A spring lies along the top of a mini stapler's arm and pulls the staple follower forward. Its front end goes on a fixed plastic hook, 3.2 mm high, from the side; take the hook's front face and mid-height as datum. The follower carries two upright prongs, 4.8 mm apart inside, with shallow seats in their rear edges 25 mm behind the datum and 1 mm below it when the magazine is empty. A full strip moves them 25 mm further back. The pull should be about 0.5 N empty and no more than 4.5 N full. To load staples, the user grips the rear end, pulls it back, lifts it out of the prongs and later drops it in again, without tools. The arm's surface is 6.5 mm below the datum. 200,000 are wanted each year.

One piece of 0.5 mm spring wire can be hook, spring, catch and handle, so it is wound complete on a CNC wire former.

The front loop is 4.9 mm inside and slips over the 3.2 mm hook. Behind it come six coils of 8.7 mm outside diameter and six that taper down. Together they give 81,500 × 0.5⁴ / (8 × 4,630) = 0.14 N/mm, where 4,630 is the sum of the coils' mean diameters cubed. Fitted with 4.2 mm of stretch, the spring pulls 0.6 N empty and 4.0 N with a full strip. The wire of the coils then sees 8 × 4 × 8.2 / (π × 0.5³) = 670 MPa.

Four turns form a waist 3.7 mm across, which drops between the prongs. Eight more flare out to 8.7 mm and seat against their rear edges. The last ten are wound close, as a grip for the fingers.

The part in CadQuery (millimetres):

```python
"""Feed spring. At its free length, as it is wound: the loop stands LOOP_PULL into the hook and the flare the rest of the stretch into the fork.
The datum, the hook's front face at mid-height, lies at x = HOOK_X, z = HOOK_Z; x runs to the rear.
Waist, flare and tail are wound in turns too, but drawn as a smooth sleeve."""

import cadquery as cq
from math import cos, radians, sin, sqrt

HOOK_Z = 19
HOOK_H = 3.2
HOOK_X = -35.5
FEED_WIRE, FEED_Z, COIL_R, WAIST_R, CLOSE_PITCH = 0.5, 18, 4.1, 1.6, 0.6
COIL_GAP = 0.84  # the front coils are wound part open, not close
BODY_TURNS, CONE_TURNS, WAIST_TURNS, FLARE_TURNS, TAIL_TURNS = 6, 6, 4, 8, 10
LOOP_R, LOOP_TIP, LOOP_NECK, LOOP_CORNER, LOOP_PULL = 2.7, 1.3, 0.4, 1, 3.1
FIRST_R = HOOK_Z + LOOP_R - FEED_Z
LOOP_X = HOOK_X + LOOP_PULL + sqrt((LOOP_R - FEED_WIRE / 2) ** 2 - (HOOK_H / 2) ** 2)
LOOP_Y = LOOP_CORNER + FIRST_R - COIL_R


def feed_coils():
    """Degrees, radius and pitch of each run of the open coils, which close up toward the waist."""
    ramp = lambda a, b, turns: [(180, a + (b - a) * (k + 0.5) / (2 * turns)) for k in range(2 * turns)]
    pulled = [(90, FIRST_R), (360 * BODY_TURNS - 90, COIL_R), *ramp(COIL_R, WAIST_R, CONE_TURNS)]
    return [(a, r, CLOSE_PITCH + COIL_GAP * (r / COIL_R) ** 3) for a, r in pulled]


top, low = HOOK_Z + LOOP_R, HOOK_Z - LOOP_R
wire = (
    cq.Workplane("XZ", origin=(0, LOOP_Y, 0))
    .moveTo(LOOP_X + LOOP_TIP, low)
    .lineTo(LOOP_X, low)
    .tangentArcPoint((LOOP_X, top), relative=False)
    .line(LOOP_NECK, 0)
    .tangentArcPoint((LOOP_CORNER, 0, LOOP_CORNER))
)
phase = 0
for angle, r, pitch in feed_coils():
    # local axes of the XZ workplane: along the spring, up, and toward -Y
    helix = lambda a: cq.Vector(pitch * a / 360, r * cos(radians(a)), r * sin(radians(a)))
    for phase in range(phase + 90, phase + angle + 1, 90):
        wire = wire.tangentArcPoint(helix(phase) - helix(phase - 90))
waist = wire.val().endPoint().x

coils = (
    cq.Workplane("ZY", origin=(LOOP_X + LOOP_TIP, LOOP_Y, low))
    .circle(FEED_WIRE / 2)
    .sweep(wire.wire(), transition="transformed")
)

flare = waist + CLOSE_PITCH * WAIST_TURNS
tail = flare + CLOSE_PITCH * FLARE_TURNS
end = tail + CLOSE_PITCH * TAIL_TURNS
closed = (
    cq.Workplane("XY", origin=(0, 0, FEED_Z))
    .polyline([(waist - FEED_WIRE, WAIST_R), (flare, WAIST_R), (tail, COIL_R), (end, COIL_R)])
    .offset2D(FEED_WIRE / 2 + 0.01)
    .revolve(360, (0, 0, 0), (1, 0, 0))
)

result = coils.union(closed)
```
